- Job: a spacer that fixes where a drone's battery sits lengthwise. Moving spacers from behind the pack to ahead of it trims the balance.
- Pack: 77 mm wide, 65 mm high, 1.95 kg, lying on a 2 mm floor. It must shift in 10 mm steps.
- Six spacers fill the 60 mm between a bulkhead and the pack. Two stay there; four are moved by the user, by hand, without tools.
- Floor: a notch 24.2 mm wide on the centre line, right through its thickness, at both ends of the pack.
- Clear width between the units on either side: 94 mm.
- Load: the pack's push at 6 g, 115 N. It must not cut the pack's soft wrapping.
- 12,000 a year.

One step of travel is one spacer, so the thickness is 10 mm. That makes it a flat shape cut from 10 mm foam sheet on a steel-rule die, the cheapest way to 12,000 a year. Foam is also kind to the pack's wrapping.

The face is 48 x 22 mm. At 115 N it presses on the pack with 115 / 1,056 = 0.11 MPa. The foam has to bear that too, six spacers deep: soft polyethylene packing foam of about 35 kg/m³ would squash by nearly half and let the pack slide by over 20 mm. The sheet must therefore be firm, such as expanded polypropylene of 60 kg/m³, which gives less than 5%, or 3 mm in the 60. It stands well inside the 94 mm width and low against the 65 mm pack. With the pack out, it lifts out by hand.

A tongue 24 mm wide and 2 mm deep drops into the floor's notch with 0.2 mm of play. It stops the spacer from wandering sideways and ends level with the floor's underside. The face's corners are rounded to 3 mm. All six are alike, so any of them fits any place. A loose one can still be put at the wrong end of the pack, which shifts the pack by 10 mm, so the user counts those ahead of it and checks the balance before flight.

The part in OpenSCAD (millimetres):

```openscad
// Battery stop.

$fn = 96;

PLY = 2;
STOP = [48, 22, 10];
STOP_TONGUE = 24;

width = STOP[0];
high = STOP[1];
thick = STOP[2];

// A rectangle from a0 to a1 in x and b0 to b1 in y, with its corners rounded.
module window(a0, a1, b0, b1, r = 0) {
    translate([a0, b0])
        offset(r = r)
            offset(delta = -r)
                square([a1 - a0, b1 - b0]);
}

linear_extrude(height = thick)
    union() {
        window(-width / 2, width / 2, PLY, PLY + high, 3);
        window(-STOP_TONGUE / 2, STOP_TONGUE / 2, 0, 2 * PLY);
    }
```
